- The end piece of a push-pull shaft in vacuum: it pushes a valve open directly and pulls it shut through a spring.
- Datum: the face that the spring presses on.
- Shaft: stainless, 4 mm, with its shoulder 4 mm behind the datum and an M3 tip 5 mm long beyond it.
- Spring: behind the datum, 8.9 mm outside and 6.7 mm inside, 11 mm long as fitted and 9.5 mm at full squeeze.
- Stem: a flat stainless face 2 mm in front of the datum takes the push.
- Housing: a stainless cup of 9.3 mm bore, in which the part slides 1.5 mm.
- Forces: 24 N from the spring; up to 390 N push if the valve sticks.
- About 400 °C, 1e-10 mbar, no lubricant.
- 40 a year.

Everything this part touches and slides in is stainless or a nickel spring, hot and dry in vacuum, where steel on steel tends to gall. So the head is molybdenum, turned from bar.

The flange is 9 mm across, just wider than the spring, and leaves 0.15 mm all round in the cup. It is 2 mm thick and fills the space to the stem, so a push starts without lost motion.

Behind it a 5.5 mm pilot reaches 4 mm back to the shaft's shoulder. It clears the spring by 0.6 mm all round, as the cup's bore centres the spring to 0.2 mm, and it lengthens the M3 thread to 6 mm. The push goes from the shoulder into the pilot's end: 390 N on a ring of 4 by 3 mm is about 70 MPa, so the thread doesn't carry it.

A driver slot 1 mm deep crosses the front. The shaft's tip ends at its floor, so it never touches the stem.

CAD program (OpenSCAD, mm):

```openscad
// Shaft head. The spring's seat is z = 0.

$fn = 96;

EDGE = 0.5;  // broken edges
SLOT_W = 0.6;
SLOT_DEPTH = 1;
HEAD_D = 9;
HEAD_T = 2;
PILOT_D = 5.5;
PILOT_L = 4;
eps = 0.01;

// A round piece, from the (diameter, z) corners of its half section.
module turned(corners) {
    rotate_extrude()
        polygon([for (c = corners) [c[0] / 2, c[1]]]);
}

// An outside diameter from z0 up to z1 with both edges broken.
function rim(d, z0, z1, edge = EDGE) =
    [[d - 2 * edge, z0], [d, z0 + edge], [d, z1 - edge], [d - 2 * edge, z1]];

module driver_slot(z) {
    translate([-HEAD_D / 2 - eps, -SLOT_W / 2, z - SLOT_DEPTH])
        cube([HEAD_D + 2 * eps, SLOT_W, SLOT_DEPTH + eps]);
}

difference() {
    turned(concat(
        [[3, -PILOT_L], [PILOT_D - 2 * EDGE, -PILOT_L], [PILOT_D, EDGE - PILOT_L], [PILOT_D, 0]],
        rim(HEAD_D, 0, HEAD_T, 0.2),
        [[3, HEAD_T]]
    ));
    driver_slot(HEAD_T);
}
```
